Wanted: the lifting blade of a two-bladed helicopter rotor, radius 807 mm, 1,600 rpm. The datum is the root bolt's axis, 77 mm from the mast.

- Two blades lift 250 N together.
- The pull at the bolt may not exceed 3.2 kN.
- The root lies between two metal plates, 1.5 mm thick, in a 12 mm fork. The plates are 34 mm wide and end 51 mm outboard. They are bonded on and held by M3 screws at 41 mm, 8 mm to each side.
- A bush of 10 mm outside diameter surrounds the bolt.
- When the blade folds, the root must clear a wall 19 mm from the bolt.
- A brass bar, 4 x 4 x 360 mm, lies inside, centred 525 mm out and 8.5 mm behind the leading edge, against flutter.
- The workshop does not lay up fibre.
- 4 a year, outdoors.

Without fibre I choose laminated maple, routed from one side and then the other, and painted. It is light enough to keep the pull at about 3.1 kN with the bar in.

The chord is 60 mm. At a tip speed of 135 m/s and 250 N of lift the mean lift coefficient is about 0.7, which leaves room before stall. A symmetric section 14% thick gives 8.7 mm of depth, close to the 9 mm that the plates leave for the root, so the two blend without a step.

The root is 34 mm wide with a 17 mm nose radius, 2 mm clear of the wall. It widens to full chord between 51 and 119 mm. Just past the plates about 280 mm² of wood carries the pull, at 11 MPa.

The bush gets a 10.2 mm hole. A slot 4.2 mm wide, open at one face, takes the bar and is filled with epoxy. It leaves at least 1.4 mm of wood below, and brings the balance there to about a third of the chord.

CAD program (build123d, mm):

```python
"""Main blade."""

from functools import cache
from build123d import *

X, Y, Z = Vector(1, 0, 0), Vector(0, 1, 0), Vector(0, 0, 1)
SIDES = (-1, 1)
CUT = Mode.SUBTRACT
CLEAR = {2.5: 2.9, 3: 3.4, 4: 4.5, 5: 5.5, 6: 6.6, 8: 9}  # clearance holes
SKIN = 1.5
BLADE, CHORD, BLADE_THICK, BLADE_ROOT, BLADE_NOSE = 730, 60, 0.14, 12, 17
BLADE_BUSH, BLADE_WEIGHT, WEIGHT_AT = (6.1, 10, BLADE_ROOT - 0.2), (4, 360), (8.5 - BLADE_NOSE, 525)
BLADE_CORE, ROOT_PLATE_END, ROOT_SCREWS = BLADE_ROOT - 2 * SKIN, 3 * BLADE_NOSE, [(s * 8, 41) for s in SIDES]


def facing(spot, way, x=None):
    """The place at spot whose z axis points along way."""
    return Plane(spot, x or (Y if abs(way.X) > 0.5 else X), way).location


def boss(d, length, way, *spots, mode=Mode.ADD):
    with Locations(*[facing(spot, way) for spot in spots]):
        Cylinder(d / 2, length, align=(Align.CENTER, Align.CENTER, Align.MIN), mode=mode)


def drill(d, depth, way, *spots):
    boss(d, depth, way, *spots, mode=CUT)


def outline(corners, r=0, mode=Mode.ADD):
    """A polygon with rounded corners."""
    area = sum(a[0] * b[1] - a[1] * b[0] for a, b in zip(corners, [*corners[1:], corners[0]]))
    face = Face(Wire.make_polygon(corners if area > 0 else corners[::-1]))
    add(face.fillet_2d(r, face.vertices()) if r else face, mode=mode)


def both_sides(half):
    """The corners of a symmetric outline, from those of its right half."""
    return [*half, *[(-x, y) for x, y in reversed(half)]]


def aerofoil(chord, thick, nose):
    """A symmetric NACA section with its nose at x = -nose and a trailing edge 1 thick."""
    def half(u):
        return 5 * thick * chord * (0.2969 * u ** 0.5 - 0.126 * u - 0.3516 * u ** 2 + 0.2843 * u ** 3 - 0.1036 * u ** 4) + 0.5 * u

    with BuildSketch(mode=Mode.PRIVATE) as section:
        with BuildLine():
            for s in SIDES:
                Spline(*[(chord * u - nose, s * half(u)) for u in ((k / 10) ** 2 for k in range(11))])
            Line((chord - nose, -half(1)), (chord - nose, half(1)))
        make_face()
    return section.sketch


@cache
def make_main_blade():
    nose, root, (bar, length) = BLADE_NOSE, BLADE_CORE, BLADE_WEIGHT
    with BuildPart() as whole:
        extrude(Plane.XZ.offset(nose) * aerofoil(CHORD, BLADE_THICK, nose), BLADE + nose, dir=Y)
        with BuildSketch(Plane.YZ):
            outline([(y, z) for z, y in both_sides([(root / 2, -nose), (root / 2, ROOT_PLATE_END), (0.4, 6 * nose)])])
        extrude(amount=nose, both=True)
        with BuildSketch():
            Circle(nose)
            outline([(-nose, 0), (nose, 0), (nose, ROOT_PLATE_END), (CHORD - nose, 7 * nose), (CHORD - nose, BLADE), (-nose, BLADE)])
        extrude(amount=root, both=True, mode=Mode.INTERSECT)
        Hole(BLADE_BUSH[1] / 2 + 0.1)
        drill(CLEAR[3], root, Z, *[(*spot, -root / 2) for spot in ROOT_SCREWS])
        with BuildSketch(Plane.XY.offset(-bar / 2)):  # open at one face, filled flush with epoxy over the weight
            with Locations(WEIGHT_AT):
                SlotCenterToCenter(length, bar + 0.2, rotation=90)
        extrude(amount=root, mode=CUT)
    return whole.part


result = make_main_blade()
```
